A sleeved battery cell, 18.6 mm in diameter, 68 mm long and 35 g in mass, lies in the closed bay of a household floor robot. One end rests on a fixed stop. Between the other end and the bay's plastic wall 2.1 mm remain at the cell's axis, and cells vary in length by half a millimetre either way. This part takes up that gap, so that the cell neither rattles nor slides when the robot is carried or turned over. It must be in place before the cell goes in, stay there when the cell is changed, and never press hard on the cell's end. The bay is dry, and 200,000 are needed a year.

The gap can be anything from about 1.6 to 2.6 mm, so the part has to be soft over a range of 1 mm. A moulded spring finger could do that, but would press on one spot. A piece of sponge spreads the load and costs one cut.

It is 3 mm thick. In the nominal gap it is squeezed by 0.9 mm, or 30 %. With the shortest cell it still keeps 0.4 mm of squeeze, and with the longest it is pressed to about half.

The outline is a 10 mm square with 2 mm corners. It lies wholly within the cell's 18.6 mm end and needs no turning to a particular side. The cell's own weight of 0.34 N puts under 4 kPa on it.

The sponge is self-adhesive and cut on a steel-rule die. It sticks to the bay's wall and stays behind when the cell comes out.

CAD program (CadQuery, mm):

```python
"""Cell buffer."""

import cadquery as cq

buffer_w, buffer_t = 10, 3  # foam that takes up the cell's end play

result = (
    cq.Workplane("XY")
    .rect(buffer_w, buffer_w)
    .extrude(buffer_t)
    .edges("|Z")
    .fillet(2)
)
```
